Stator iron for a ten-pole servo motor: a stack 40 mm long with twelve teeth, each wound with its own coil by a needle. The field alternates at 375 Hz. Design the sheet; 2,000 stacks a year.

All sizes are from the motor's axis, with a tooth at 0 degrees.
- Housing seat: 45 mm bore; the stack is bonded in.
- Rotor: 25.6 mm outside, 0.4 mm of air.
- Each coil side needs 10.7 mm² between 14.8 and 19.5 mm from the axis, beside 0.2 mm of insulation, and the needle needs a 1.2 mm lane between neighbours.
- End pieces locate by 1.4 mm pegs on a 41.2 circle at 90, 210 and 330 degrees.
- A 2 mm pin in the housing reaches in to radius 21.7 at 180 degrees and sets the stack's angle.

At 375 Hz, eddy currents rule out plain thick sheet. I take 0.5 mm M400-50A supplied with bonding varnish, which insulates the sheets and glues the stack. That makes 80 sheets a motor and 160,000 a year, enough for a progressive die that pierces slots, holes and bore and then blanks the ring.

The outside is 44.94 mm, leaving 0.03 mm all round for the bond; the bore is 26.4.

Teeth are 3 mm wide with parallel flanks, so a coil sits evenly. The yoke is about 2.1 mm deep behind the slots. It carries half a tooth's flux, for which 1.5 mm would match the tooth. Slot mouths are 1.8 mm, for the needle. Both corners of each slot where a tooth's flank meets its shoe have a 0.5 mm radius, like those at the yoke, since a punch with a sharp corner chips there; the coil begins further out and loses no room. The 0.2 mm liner and the wedge that shuts the slot must fit these corners, so I ask their designers for a radius of 0.5 mm outside the liner and 0.3 mm on the wedge.

The three 1.5 mm peg holes and the 2.1 mm wide pin notch lie on tooth axes, where the yoke is deeper. The notch floor at 21.5 mm clears the pin's tip by 0.2.

CAD program (CadQuery, mm):

```python
"""Stator lamination."""

from math import cos, radians, sin
import cadquery as cq

EDGE = 0.3
DOWEL_SLIP = 2.1
SHEET_T = 0.5
TEETH = 12
TOOTH_PITCH = 360 / TEETH
STATOR_D, STATOR_BORE, STATOR_BOND = 45, 26.4, 0.06
TOOTH_W, SHOE_AT, YOKE_AT, SLOT_MOUTH, SLOT_R = 3, 14.1, 19.7, 1.8, 0.5
NOTCH_AT = 21.5
PEG_PCD = 41.2
PEG_ANGLES = (90, 210, 330)
PEG_HOLE = 1.5


def polar(pcd, angle):
    return (pcd / 2 * cos(radians(angle)), pcd / 2 * sin(radians(angle)))


def pattern(pcd, angles):
    return [polar(pcd, angle) for angle in angles]


PEGS = pattern(PEG_PCD, PEG_ANGLES)


def slot_corners():
    """Corners of the winding space between two teeth, centred on x."""
    flank, half = TOOTH_W / 2, radians(TOOTH_PITCH / 2)
    side = [
        (along * cos(half) + flank * sin(half), flank * cos(half) - along * sin(half))
        for along in (SHOE_AT, YOKE_AT)
    ]
    return [(SHOE_AT / cos(half), 0), *side,
            (YOKE_AT / cos(half), 0), *[(x, -y) for x, y in side[::-1]]]


def slot_outline():
    corners = slot_corners()
    return (
        cq.Sketch()
        .polygon([*corners, corners[0]])
        .vertices()
        .fillet(SLOT_R)  # a sharp corner would chip the punch
    )


slot = cq.Workplane("XY").placeSketch(slot_outline()).extrude(SHEET_T).val()
notch = (
    cq.Workplane("XY")
    .box(DOWEL_SLIP, DOWEL_SLIP, SHEET_T, centered=(True, True, False))
    .edges("|Z")
    .fillet(EDGE)
    .translate((-NOTCH_AT - DOWEL_SLIP / 2, 0, 0))
)

lamination = (
    cq.Workplane("XY")
    .circle((STATOR_D - STATOR_BOND) / 2)
    .circle(STATOR_BORE / 2)
    .extrude(SHEET_T)
    .polarArray(0, TOOTH_PITCH / 2, 360, TEETH)
    .eachpoint(lambda loc: slot.moved(loc), combine="cut")
    .polarArray(SHOE_AT, TOOTH_PITCH / 2, 360, TEETH)
    .rect(TOOTH_W, SLOT_MOUTH)
    .cutBlind(SHEET_T)
    .pushPoints(PEGS)
    .circle(PEG_HOLE / 2)
    .cutBlind(SHEET_T)
    .cut(notch)
)

result = lamination
```
